Half of a duct, split on its vertical centre plane, that leads 40 mm balls from a feeder to a rising passage.

- Datum: the axis of the rising passage, at the height of two fixing posts. y runs toward the feeder, x away from the split.
- Inlet: the feeder's spout ends at y = 113.7, ball track 43.3 wide, centre line at height 23.9.
- Outlet: upward on the axis. A rotating tube of 46.8 mm bore starts at height 71.5.
- The duct passes a 48.2 mm hole in a plate at heights 66 to 69.
- The mating half brings screw lugs with 3.2 mm holes and 4.8 mm centring recesses, at (y, height) = (-26.1, 56.4), (20.3, 1.1), (58, 51.1), (104.7, 51.1).
- One post stands at x = 31, y = 68, for a 3.5 mm screw.
- Balls push with up to 18 N.
- 3,000 a year.

Balls are shoved round a right angle here, so friction and smoothness come first: moulded acetal, with the bore formed by one core and no step along it. Parting on the split plane lets the half-round bore leave the tool without undercuts.

The bore is 43 mm, 3 mm more than a ball. Between inlet centre and outlet there are 47 mm of height, and a bend of 45 mm centre-line radius uses nearly all of it. A 2.3 mm wall gives 47.6 mm outside, which passes the 48.2 mm hole. The worst push, 18 N, presses on the bend with 18 x √2 = 25 N, shared by both halves.

Flanges 2 mm thick stiffen the seam. Four bosses take 2.9 mm thread-forming screws, and their 4.6 mm spigots centre the halves. Both ends have lead-ins, so a ball meets no edge. The foot has an open slot for the post's screw, which leaves play across the duct.

CAD program (build123d, mm):

```python
"""Channel right. The brief's height 0, the top of the posts, is z = BOWL_Z = 38 here; x and y are the brief's."""

import math
from build123d import *

X, Y, Z = Vector(1, 0, 0), Vector(0, 1, 0), Vector(0, 0, 1)
WALL = 2.4
DRAFT = 0.7
LEAN = math.tan(math.radians(DRAFT))
TINY, SMALL, MEDIUM, LARGE = 1.8, 2.2, 2.9, 3.5  # thread-forming screws, ISO 7049
PILOT = {TINY: 1.4, SMALL: 1.75, MEDIUM: 2.3, LARGE: 2.8}
BOSS = {TINY: 4.2, SMALL: 4.8, MEDIUM: 6.2, LARGE: 7.2}
BORE = 43
BEND = 45
DUCT = BORE / 2 + 2.3
FEED_Y = 189
BALL_CIRCLE = 44.5
BOWL_Z = 38
SPOUT = 70
BOWL_FLOOR = BOWL_Z + WALL
CHANNEL_Z = BOWL_FLOOR + BORE / 2
CHANNEL_END = math.sqrt(FEED_Y**2 - BALL_CIRCLE**2) - SPOUT - 1
CHANNEL_TOP, CHANNEL_FOOT = 109, (31, 68)


def polar(r, angle, centre=(0, 0)):
    return centre[0] + r * math.cos(math.radians(angle)), centre[1] + r * math.sin(math.radians(angle))


CHANNEL_SCREWS = [polar(BEND + DUCT + 3.4, a, (BEND, CHANNEL_Z + BEND)) for a in (190, 250)] + [(y, CHANNEL_Z + DUCT + 3.4) for y in (58, CHANNEL_END - 8)]


def figure(steps):
    """A flat face through points; a pair of points is an arc through the first to the second."""
    here, edges = Vector(steps[0]), []
    for step in [*steps[1:], steps[0]]:
        arc = isinstance(step[0], tuple)
        there = Vector(step[1] if arc else step)
        if (there - here).length > 1e-6:
            edges.append(Edge.make_three_point_arc(here, Vector(step[0]), there) if arc else Edge.make_line(here, there))
        here = there
    face = Face(Wire(edges))
    return face if face.normal_at().Z > 0 else -face


def fan(inner, outer, start, end):
    """A piece of a ring."""
    mid = (start + end) / 2
    return figure([polar(outer, start), (polar(outer, mid), polar(outer, end)), polar(inner, end), (polar(inner, mid), polar(inner, start))])


def turned(profile, plane=Plane.XY):
    """A profile of radius and height, revolved about the plane's normal."""
    return plane.location * Solid.revolve(Plane.XZ * figure(profile), 360, Axis.Z)


def rod(at, way, d, length):
    return Solid.make_cylinder(d / 2, length, Plane(at, z_dir=way))


def boss(tip, way, d, length):
    """A drafted boss, d at its tip, that widens along the way to its root."""
    return Solid.make_cone(d / 2, d / 2 + length * LEAN, length, Plane(tip, z_dir=way))


def pilot(mouth, way, screw, depth):
    """The cored hole for a thread-forming screw, with a lead-in."""
    r, grip = PILOT[screw] / 2, min(depth, 2 * screw + 1)
    deeper = [(r - (depth - grip) * LEAN, depth)] if depth > grip else []
    return turned([(0, 0), (r + 0.3, 0), (r, 0.3), (r, grip), *deeper, (0, depth)], Plane(mouth, z_dir=way))


def blade(tip, way, across, width, thick, length, spread=0):
    """A drafted rib, width x thick at its tip, that grows along the way to its root."""
    plane, grow = Plane(tip, x_dir=across, z_dir=way), 2 * length * LEAN
    return Solid.make_loft([Wire.make_rect(width, thick, plane), Wire.make_rect(width + grow + spread, thick + grow, plane.offset(length))], ruled=True)


def duct(path, radius):
    """A round passage along a path in the plane x = 0."""
    with BuildPart() as tube:
        with BuildSketch(Plane(path @ 0, x_dir=-X, z_dir=path % 0)):
            Circle(radius)
        sweep(path=path)
    return tube.part


def bevelled_end(at, way, inner, outer):
    """What is taken off a tube's end: a lead-in inside and a bevel outside."""
    mid = (inner + outer) / 2
    return turned([(0, -1.2), (inner - 1, -1.2), (mid, 0), (outer + 1, -1.2), (outer + 1, 6), (0, 6)], Plane(at, z_dir=way))


def half_lugs(places, threaded):
    """The lugs that screw two half ducts together on the plane x = 0, the spigots that centre them, and their holes."""
    if threaded:
        return ([boss((9, *p), -X, BOSS[MEDIUM], 9) for p in places], [rod((1, *p), -X, 4.6, 2) for p in places],
                [pilot((-1, *p), X, MEDIUM, 8.4) for p in places])
    return ([boss((3, *p), -X, 7, 3) for p in places], [],
            [rod((0, *p), X, MEDIUM + 0.3, 3) for p in places] + [rod((0, *p), X, 4.8, 1.4) for p in places])


def channel_path():
    centre = (BEND, CHANNEL_Z + BEND)
    with BuildLine(Plane.YZ) as path:
        Line((CHANNEL_END + 3, CHANNEL_Z), (BEND, CHANNEL_Z))
        ThreePointArc((BEND, CHANNEL_Z), polar(BEND, 225, centre), (0, centre[1]))
        Line((0, centre[1]), (0, CHANNEL_TOP + 3))
    return path.wire()


threaded = True

lugs, spigots, holes = half_lugs(CHANNEL_SCREWS, threaded)
centre, (x, y) = (BEND, CHANNEL_Z + BEND), CHANNEL_FOOT
with BuildPart() as half:
    add(duct(channel_path(), DUCT))
    split(bisect_by=Plane.YZ)
    with BuildSketch(Plane.YZ):  # flanges along the seam
        with Locations(centre):
            add(fan(BEND + DUCT - 1, BEND + DUCT + 5, 186, 274))
        add(figure([(50, CHANNEL_Z + DUCT - 1), (CHANNEL_END - 4, CHANNEL_Z + DUCT - 1), (CHANNEL_END - 4, CHANNEL_Z + DUCT + 5), (50, CHANNEL_Z + DUCT + 5)]))
    extrude(amount=2)
    add(lugs + spigots)
    add(blade((x + 5, y, BOWL_Z + 1.1), -X, Y, 12, 2, x + 5, 4))
    add(duct(channel_path(), BORE / 2), mode=Mode.SUBTRACT)
    add([bevelled_end((0, CHANNEL_END, CHANNEL_Z), Y, BORE / 2, DUCT), bevelled_end((0, 0, CHANNEL_TOP), Z, BORE / 2, DUCT)], mode=Mode.SUBTRACT)
    add(holes, mode=Mode.SUBTRACT)
    add(blade((x - 2, y, BOWL_Z), X, Y, LARGE + 0.3, 10, 8), mode=Mode.SUBTRACT)  # slot for the foot's screw

result = half.part
```
